A centrifuge bed tilts on two pivots, one at each side. This side piece joins pivot, bed beam and tilt lock. 8 a year.

Datum: pivot axis; x toward the feet, z toward the subject, both in the bed.

- The pivot bush is 39 outside and 20 long.
- On the inner face: a 70 mm aluminium tube round the axis, and the bed's aluminium beam from z = 40 to 100. Both join it permanently. A box on the beam begins at x = −268.
- A fixed bracket stands 22.5 outside the inner face. Straight below the pivot it carries a 16 mm lock pin at radius 145, which enters 13.5 deep, and an M16 stop screw at 95.
- The bed locks level and at 15°, 30° and 45° foot down; the stop screw must not touch within that range.
- Below the pivot, 200 of radius is free.
- Loads at full speed: 3.9 kN of outward pull at the pivot; 2.5 kN m, which the pin may have to hold alone.

Tube and beam are aluminium and get welded on, so this is a 20 mm plate of 6061-T6, as thick as the bush is long. It leaves 2.5 mm to the bracket. The outline is laser-cut; the bush seat and lock holes are machined after both tube and beam are welded on, because welding would shift them.

Alone, the pin carries 2,500 / 0.145 = 17 kN, or 80 MPa on its 13.5 mm of engagement. The four 17 mm holes lie at 15° steps, with 21 mm of metal between them and 16.5 mm outside them to the 170 mm rim.

The stop slot is 17 mm wide and runs 1° past each end of the tilt.

The upper edge lies along 412 mm of the beam and ends 10 mm below its top, which leaves a ledge for the weld. At x = −262 it stops short of the box.

The model, in CadQuery:

```python
"""Bed sector, drawn flat about the pivot axis: y here is the brief's z, and the plate lies from z = 0 down to -20."""

import math
import cadquery as cq


def polar(radius, angle):
    return (radius * math.cos(math.radians(angle)), radius * math.sin(math.radians(angle)))


LOCK_HOLE = 17
PIVOT_BUSH = (35, 39, 20, 47, 2)
CHEEK_T = 20
TILT, SECTOR_R, LOCK_R, STOP_R, STOP_SLOT, TILT_STEP, OVERRUN = 45, 170, 145, 95, 17, 15, 1
BED_SECTOR_BACK = [(150, 40), (150, 90), (-262, 90), (-262, 40), (-45, -55)]


def drill(points, d, depth):
    """Plain holes, down from z = 0."""
    return cq.Workplane("XY").pushPoints(points).circle(d / 2).extrude(-depth)


def stop_slot(down):
    first, last = down - TILT - OVERRUN, down + OVERRUN
    middle = (first + last) / 2
    inner, outer = STOP_R - STOP_SLOT / 2, STOP_R + STOP_SLOT / 2
    return (
        cq.Workplane("XY")
        .moveTo(*polar(inner, first))
        .threePointArc(polar(inner, middle), polar(inner, last))
        .tangentArcPoint(polar(outer, last), relative=False)
        .threePointArc(polar(outer, middle), polar(outer, first))
        .tangentArcPoint(polar(inner, first), relative=False)
        .close()
        .extrude(-CHEEK_T)
    )


def sector_holes(plate, down):
    """Bush seat, lock holes and stop slot; down is the angle, in the bed, at which the lock pin stands at full tilt."""
    lock_points = [polar(LOCK_R, down - a) for a in range(0, TILT + 1, TILT_STEP)]
    return (
        plate
        .cut(drill([(0, 0)], PIVOT_BUSH[1], CHEEK_T))
        .cut(drill(lock_points, LOCK_HOLE, CHEEK_T))
        .cut(stop_slot(down))
    )


def sector_plate(down, rest):
    """The fan under the lock holes, closed by the corners in rest."""
    start, end = polar(SECTOR_R, down - TILT - 12), polar(SECTOR_R, down + 12)
    return (
        cq.Workplane("XY")
        .moveTo(*start)
        .threePointArc(polar(SECTOR_R, down), end)
        .polyline(rest, includeCurrent=True)
        .close()
        .extrude(-CHEEK_T)
        .edges("|Z")
        .fillet(10)
    )


sector = sector_holes(sector_plate(TILT - 90, BED_SECTOR_BACK), TILT - 90)

result = sector
```
